- Slides behind the leg of a coupling's jaw and passes the trailer's pull to a cast wall. Stroke 49 mm to the left.
- Datum: kingpin axis, x right, y forward, depths from the plate's face.
- Wall at y = −90.1, left of x = −37.5; guide face at y = 31.2, for the front of the lock; left of x = −200, a rib at y = −12.8. Deck 15 mm deep; right of x = −103.4 a pad on it reaches 32 mm deep, and the pad's side stops the lock at home. Cover plate 80.65 mm deep, on which the lock rides.
- The jaw's leg, 35 to 68 mm deep, fills y = −66 to −17.6 left of x = −24 and ends near x = −69. A worn jaw can lag open by 3.7°. While the jaw is open, a horn ahead of its mouth holds the lock 47 mm out.
- A lever 38 mm wide, 71.9 to 79.8 mm deep, moves it. Its centre line passes (−149.5, −35), leaning 9° to the right going forward, and swings to 9° left.
- A 30 mm coil spring along x, centred at y = −49.5 and 34 mm deep, pushes right. It starts at x = −287.5 and is 150 mm long with the lock home.
- Up to 470 kN rearward from the leg.
- Grit and old grease. 4,000 a year.

The pull should squeeze this piece, not bend it. A nose 23.8 mm thick fills the space between the jaw's leg and the wall, with 0.2 mm of play at the leg. Its faces lie along the travel, so the pull has no push outward. A side arm enters the jaw's mouth with 0.8 mm of play, so the leg is held from both sides.

The nose starts with a 25° lead-in that draws a lagging jaw shut.

The spring lies in a bed sunk into the tail. Because it pushes high up, it would tip the lock; the tail therefore runs 1.5 mm under the deck, and an arm follows the front guide with 1.2 mm of room.

Underneath are three round feet, 0.15 mm above the cover. Two of them are also the cheeks that take the lever, with 0.8 mm of play a side; being round, they suit its changing angle.

It is drop forged in 42CrMo4 with recesses open toward the dies. The back and the fork are milled, then the piece is hardened.

The part in CadQuery (millimetres):

```python
"""Lock. The origin is on the kingpin's axis, 51.5 mm below the plate's face; the named heights count from the face."""

from math import cos, radians, tan
import cadquery as cq

MOUTH_R = 25.6
JAW_Z, JAW_T = -51.5, 33  # middle and thickness of jaw and lock
BOSS = (-174, -190)
FORGE_DRAFT, FORGE_R, STOCK, BACK_STOCK = 5, 3, 2.5, 3.9
MOUTH = [(0, 0), (-24, 8), (-110, 8)]
LOCK_FACE = -66
SEAT_X = (30, -84)
SEAT_R = 10
LOCK_REAR, LOCK_FRONT, LOCK_END, LOCK_TOP = -90, -14, -239.2, -16.5  # its tail runs 1.5 under the deck, so that the spring can't tip it
NOSE_PLAY, ARM_PLAY, LEAD_IN_X, LEAD_IN = 0.2, 0.8, -28, 25  # the lead-in draws a worn, lagging jaw shut
FORK = (LOCK_FACE - NOSE_PLAY, MOUTH[-1][1] - MOUTH_R + ARM_PLAY)  # nose and side arm hold the jaw's leg from both sides
NOSE = [(-12, LOCK_REAR - BACK_STOCK, 8), (-10, -77, 6), (-17, LOCK_FACE + STOCK, 6)]
LOCK_ARM = [(SEAT_X[1] + 3, LOCK_FACE + STOCK, 6), (SEAT_X[1] + 3, FORK[1] - STOCK, 6), (-56, FORK[1] - STOCK, 10), (-36.8, -10, 6), (-36.8, 11, 20), (-52, 30, 3), (-165, 30, 6), (-165, 14, 6), (-140, 14, 8), (-140, LOCK_FRONT, 8)]  # the jaw's horn runs up the ramp at the arm's end
LOCK_SHOULDER = -101.8
SPRING_SEAT = -137.4
SPRING_Y = -49.5
SPRING_BED = 18
CHEEK_Y, CHEEK_R, LEVER_PLAY = -35, 18, 0.8
FOOT, FOOT_R, FOOT_Z = (-76, 6), 16, -80.5  # the lock slides on the cover on this foot and its two cheeks
LEVER_T = 7.94
LEVER_W = 38
LEVER_LEAN = 9
LEVER_Z = -79.8
LOCK_STROKE = 2 * (CHEEK_Y - BOSS[1]) * tan(radians(LEVER_LEAN))


def shape(points, radius=0):
    """A polygon; a third number is the radius of that corner."""
    corners = []
    for i, (x, y, *r) in enumerate(points):
        corner = cq.Vector(x, y)
        before = (cq.Vector(*points[i - 1][:2]) - corner).normalized()
        after = (cq.Vector(*points[(i + 1) % len(points)][:2]) - corner).normalized()
        setback = (r[0] if r else radius) / tan(before.getAngle(after) / 2)
        corners.append((corner + before * setback, corner + after * setback))

    outline = cq.Workplane("XY").moveTo(corners[0][1].x, corners[0][1].y)
    for start, end in corners[1:] + corners[:1]:
        outline = outline.lineTo(start.x, start.y)
        if (end - start).Length > 1e-6:
            outline = outline.tangentArcPoint((end.x, end.y), relative=False)
    return outline.close()


def forged(outline, height):
    """One half of a forging, from the parting to this height."""
    return outline.extrude(height, taper=FORGE_DRAFT).faces(">Z").edges().fillet(FORGE_R)


def pad(centre, r):
    """A round pad under the lock, that reaches down to the cover."""
    root = LEVER_Z + LEVER_T + 5
    height = root - FOOT_Z
    slope = tan(radians(FORGE_DRAFT))
    cone = cq.Solid.makeCone(
        r + 5 * slope,
        r + (5 - height) * slope,
        height,
        cq.Vector(*centre, root - JAW_Z),
        cq.Vector(0, 0, -1),
    )
    return cq.Workplane(obj=cone).faces("<Z").edges().fillet(FORGE_R)


def fork():
    return shape([(LEAD_IN_X, FORK[0]), (10, FORK[0] - (10 - LEAD_IN_X) * tan(radians(LEAD_IN))), (10, FORK[1]), (SEAT_X[1], FORK[1], SEAT_R), (SEAT_X[1], FORK[0], SEAT_R)])


def lock_forging():
    lever_x = BOSS[0] + LOCK_STROKE / 2
    reach = (LEVER_W / 2 + LEVER_PLAY + CHEEK_R) / cos(radians(LEVER_LEAN))

    plan = shape([(LOCK_END, LOCK_FRONT, 8), (LOCK_END, LOCK_REAR - BACK_STOCK, 14), *NOSE, *LOCK_ARM])
    lock = forged(plan, JAW_T / 2).mirror("XY", union=True)

    tail = shape([(LOCK_END, LOCK_FRONT), (LOCK_END, LOCK_REAR - BACK_STOCK, 14), (LOCK_SHOULDER, LOCK_REAR - BACK_STOCK), (LOCK_SHOULDER, LOCK_FRONT)], 8)
    lock = lock.union(forged(tail, LOCK_TOP - JAW_Z))

    for centre, r in (((lever_x - reach, CHEEK_Y), CHEEK_R), ((lever_x + reach, CHEEK_Y), CHEEK_R), (FOOT, FOOT_R)):  # the lever lies between the two cheeks
        lock = lock.union(pad(centre, r))

    # for the spring
    bed_end = SPRING_SEAT + 3.5
    bed = (
        cq.Workplane("XY", origin=((bed_end - 260) / 2, SPRING_Y, 40))
        .rect(bed_end + 260, 2 * (SPRING_BED + 2))
        .extrude(-39, taper=FORGE_DRAFT)
        .faces("<Z").edges("|X").fillet(12)
        .faces(">X").edges("not >Z").fillet(FORGE_R)
    )
    return lock.cut(bed)


rear = cq.Workplane("XY").center(-130, LOCK_REAR - 10).rect(260, 20).extrude(40, both=True)

result = lock_forging().cut(rear).cut(fork().extrude(40, both=True))
```
